This panel gives one flank of a medical cart's grey ABS tower a light field that stands out; it also stiffens that flank against a push. The flank leans in by 2°. Its flat area starts at the deck, 390 mm above the floor, where it is 320 mm wide. It is 300 mm wide at 760 mm and ends at about 1,225 mm. The deck cover lifts off past the tower, and its cut-out leaves 13.5 mm beside the flank. The material must be flame retardant, and the surface is wiped daily. We need 20 a year.

A shallow tray glued on by its rim gives a raised face and makes a hollow section with the flank, which is stiffer than the flat skin alone. It stands out 12 mm, so the deck still passes.

Vacuum forming in 3 mm ABS V0 suits 20 a year: one simple mould, and a draw so shallow that the sheet hardly thins. The walls have 3° of draft to leave the mould, and the outer edge is rounded to 9 mm.

The outline keeps a few millimetres inside the flat area at front and rear, so the rim never lands on the tower's rounded edges. Above 760 mm the rear edge leans forward and the panel narrows towards its top. The lower end is trimmed open at 392 mm, just above the deck, which hides the cut. Paint gives the white.

The part in build123d (millimetres):

```python
"""Far tower panel. Heights above the floor run along -y, up the flank; x points to the cart's rear, and z out from the flank."""

import math
from functools import cache
from build123d import *

SKIN, DRAFT, RIM_GAP = 3, 3, 0.1
DECK_RIM, DECK_TOP, SKIRT_Z, BUMPER_Z = 312, 400, 102, 42
BASE_FRONT, BASE_REAR, BASE_HALF = -790, 380, 425
BASE_PLAN = [(BASE_FRONT, -BASE_HALF, 80), (BASE_REAR, -BASE_HALF, 80), (BASE_REAR, BASE_HALF, 80), (BASE_FRONT, BASE_HALF, 80)]
BUMPER_INSET = 24
DECK_CROWN_R = 1800
TOWER_SIDE = [(-165, 60, 40), (240, 60, 40), (205, 760, 2500), (135, 1258, 40), (10, 1258, 120), (-155, 1170, 45)]
TOWER_HALF, TOWER_LEAN = 203, 2  # half width at the floor, and how the flanks lean in
PANEL_SIDE = [(-126, 330, 20), (192, 330, 20), (168, 760, 1500), (45, 1222, 20), (8, 1219, 30), (-120, 1148, 30)]
PANEL_DEPTH, PANEL_Z = 12, 392
BOOM_RIM, BELLY_Z, BELLY_STEP_Z = 1890, 1798, 1843
BOOM_HALF = 152
BOOM_PLAN = [(-1000, -BOOM_HALF, 60), (130, -BOOM_HALF, 900), (385, -115, 70), (385, 115, 70), (130, BOOM_HALF, 900), (-1000, BOOM_HALF, 60)]
HOOD_CROWN = [(480, 30, 0), (-250, 200, 3800), (-1100, 148, 0)]
JIB_RIM = 1990
JIB_Z = 1878
JIB_FRONT = -1412
JIB_HALF = 132
JIB_PLAN = [(JIB_FRONT, -108, 40), (-1290, -JIB_HALF, 400), (-560, -JIB_HALF, 40), (-560, JIB_HALF, 40), (-1290, JIB_HALF, 400), (JIB_FRONT, 108, 40)]
JIB_CROWN = [(-500, 48, 0), (-1050, 48, 6000), (-1500, 18, 0)]
HEAD_DEPTH = 128
HEAD_DRAFT = 6
HEAD_PLAN = [(-132, -104, 36), (75, -278, 72), (282, -105, 80), (282, 105, 80), (75, 278, 72), (-132, 104, 36)]


def outline(corners, inset=0):
    """A polygon with rounded corners, or its parallel at a distance inside."""
    spans = []
    for before, (x, y, r), after in zip(corners[-1:] + corners[:-1], corners, corners[1:] + corners[:1]):
        here = Vector(x, y)
        a, b = (here - Vector(before[:2])).normalized(), (Vector(after[:2]) - here).normalized()
        bend = math.atan2(a.cross(b).Z, a.dot(b))
        inward = Vector(-a.Y - b.Y, a.X + b.X).normalized()
        here += inward * (inset / math.cos(bend / 2))
        r = max(r - math.copysign(1, bend) * inset, 0) if r else 0
        reach = r * abs(math.tan(bend / 2))
        spans.append((here - a * reach, here + inward * math.copysign(r / math.cos(bend / 2) - r, bend), here + b * reach))
    return joined(spans)


def joined(arcs):
    with BuildSketch() as sketch:
        with BuildLine():
            for (start, middle, end), following in zip(arcs, arcs[1:] + arcs[:1]):
                if (end - start).length > 1e-6:
                    ThreePointArc(start, middle, end)
                if (following[0] - end).length > 1e-6:
                    Line(end, following[0])
        make_face()
    return sketch.sketch


def slab(sketch, z0, z1, plane=Plane.XY, mode=Mode.ADD):
    extrude(plane.offset(z0) * sketch, amount=z1 - z0, dir=plane.z_dir, mode=mode)


def dome(plan, crown, edge, inset=0, across=Plane.XZ, draft=DRAFT, margin=0):
    """A drafted body on the plan, under a crown line (right to left, drawn on the plane `across`), with its top edge rounded."""
    height, below = max(z for _, z, _ in crown) + 2, 10
    with BuildPart() as body:
        extrude(Plane.XY.offset(-below) * outline(plan, margin + inset - below * math.tan(math.radians(draft))), amount=height + below, taper=draft)
        slab(outline([*crown, (crown[-1][0], -50, 0), (crown[0][0], -50, 0)], inset), -2000, 2000, across, Mode.INTERSECT)
        top = [e for f in body.faces() if f.normal_at().Z > 0.5 for e in f.edges()]
        fillet([e for e in top if sum(e.is_same(other) for other in top) == 1], edge - inset)
    return body.part


def level(z):
    return [(1500, z, 0), (-1500, z, 0)]


def tower_half(z):
    return TOWER_HALF - z * math.tan(math.radians(TOWER_LEAN))


DECK_H = DECK_TOP - DECK_RIM
FORMS = {
    "deck": dict(plan=BASE_PLAN, crown=[(700, DECK_H - 128, 0), (0, DECK_H + 72, DECK_CROWN_R), (-700, DECK_H - 128, 0)], edge=20, across=Plane.YZ),
    "skirt": dict(plan=BASE_PLAN, crown=level(DECK_RIM - SKIRT_Z), edge=12),
    "bumper": dict(plan=BASE_PLAN, crown=level(SKIRT_Z - BUMPER_Z), edge=12, margin=BUMPER_INSET),
    "tower": dict(plan=TOWER_SIDE, crown=[(1400, tower_half(1400), 0), (0, TOWER_HALF, 0)], edge=22, across=Plane.YZ),
    "panel": dict(plan=PANEL_SIDE, crown=level(PANEL_DEPTH), edge=9),
    "hood": dict(plan=BOOM_PLAN, crown=HOOD_CROWN, edge=44),
    "belly": dict(plan=BOOM_PLAN, edge=28, crown=[(480, 45, 0), (250, BOOM_RIM - BELLY_Z, 600), (-180, BOOM_RIM - BELLY_Z, 250), (-310, BOOM_RIM - BELLY_STEP_Z, 250), (-1100, BOOM_RIM - BELLY_STEP_Z, 0)]),
    "jib top": dict(plan=JIB_PLAN, crown=JIB_CROWN, edge=22),
    "jib shell": dict(plan=JIB_PLAN, crown=level(JIB_RIM - JIB_Z), edge=22),
    "head": dict(plan=HEAD_PLAN, crown=level(HEAD_DEPTH), edge=16, draft=HEAD_DRAFT),
}


@cache
def formed(name):
    with BuildPart() as shell:
        add(dome(**FORMS[name]))
        add(dome(**FORMS[name], inset=SKIN), mode=Mode.SUBTRACT)
        split(bisect_by=Plane.XY.offset(RIM_GAP))
    return shell.part


def make_near_tower_panel():
    with BuildPart() as panel:
        add(formed("panel"))
        split(bisect_by=Plane.ZX.offset(PANEL_Z))
    return panel.part


with BuildPart() as panel:
    add(make_near_tower_panel())
    mirror(about=Plane.XZ, mode=Mode.REPLACE)

result = panel.part
```
